A copper bar passes upward through an insulating board that closes an oil tank. This part, under the board, holds the bar and makes the joint oil-tight. Datum: the board's underside and the bar's axis.

- Bar: 15.875 × 203.2 mm, edges rounded to 5 mm, carrying 3,270 A at 50 Hz.
- Board: slot 19.9 × 207.2 mm.
- Six M8 bolts come down through the board at x = ±33 mm and y = 0, ±105 mm. Their tips end 17 mm below the datum.
- A 4 mm nitrile gasket goes between; it should be squeezed by a fifth, whatever the fitter's torque.
- Oil must not creep up the bolts.
- The bar and its lead weigh 34 kg. Oil pressure up to 55 kPa.
- The next bar stands 95 mm away in x.
- 720 a year.

Two leak paths matter: round the bar and up the bolts. The first is closed by brazing the part to the bar, with a gap of 0.1 mm all round. The second is closed by blind M8 threads, 16 mm deep, with nearly 4 mm of metal left under the drilled core.

Brass brazes well to copper, cuts freely and is not magnetic; mild steel round 3,270 A would heat.

To set the squeeze, a land of 40 × 226 mm stands 3.2 mm proud round the bar and meets the board. It overlaps the board's slot by 10 mm on the long sides. The gasket lies outside it, and the bolts cannot crush it further. They engage 14 mm of thread.

The part is 88.9 mm wide, stock flat bar, which leaves 6 mm to the next one. It is sawn to 262 mm; land, slot and threads are then milled.

The part in build123d (millimetres):

```python
"""Bar flange. It stands on z = 0; the board's underside, the datum, is at z = 25.4."""

from build123d import *

T25 = 25.4
SEAL_GAP = 3.2
PITCH = {3: 0.5, 4: 0.7, 5: 0.8, 6: 1, 8: 1.25, 10: 1.5, 12: 1.75, 16: 2, 20: 2.5}
BAR_T = 15.875
BAR_W = 203.2
GLAND_BOLT_X = 33
GLAND_BOLT_PITCH = 105
BAR_EDGE_R = 5
BRAZE_GAP = 0.1
GLAND_THREAD_L = 16
BAR_FLANGE, BAR_FLANGE_T, BAR_LAND = (88.9, 262), T25 - SEAL_GAP, (40, 226)  # the land meets the board and sets the gasket's squeeze
STANDING = (Align.CENTER, Align.CENTER, Align.MIN)


def drill(places, d, depth):
    """Holes in the part being built, each going in against the z of its place."""
    with Locations(*places):
        Cylinder(d / 2, depth, align=(Align.CENTER, Align.CENTER, Align.MAX), mode=Mode.SUBTRACT)


def tap(places, m, depth):
    """Blind threads, with the core drilled two pitches deeper."""
    drill(places, m, depth)
    drill(places, round(m - PITCH[m], 1), depth + 2 * PITCH[m])


def at_height(points, z):
    return [(x, y, z) for x, y in points]


def plate(w, h, t, r=0, holes=()):
    """A rectangular plate on z = 0; holes are (diameter, places)."""
    with BuildPart() as part:
        with BuildSketch():
            RectangleRounded(w, h, r) if r else Rectangle(w, h)
            for d, places in holes:
                with Locations(*places):
                    Circle(d / 2, mode=Mode.SUBTRACT)
        extrude(amount=t)
    return part.part


GLAND_HOLES = [(side * GLAND_BOLT_X, k * GLAND_BOLT_PITCH) for side in (-1, 1) for k in (-1, 0, 1)]


def bar_section(out=0):
    """The round-edged bar's section, so much larger on every side."""
    with BuildSketch() as sketch:
        RectangleRounded(BAR_T + 2 * out, BAR_W + 2 * out, BAR_EDGE_R + out)
    return sketch.sketch


with BuildPart() as part:
    Box(*BAR_FLANGE, BAR_FLANGE_T, align=STANDING)
    add(plate(*BAR_LAND, T25, 6))
    extrude(bar_section(BRAZE_GAP), T25, mode=Mode.SUBTRACT)
    tap(at_height(GLAND_HOLES, BAR_FLANGE_T), 8, GLAND_THREAD_L)

result = part.part
```
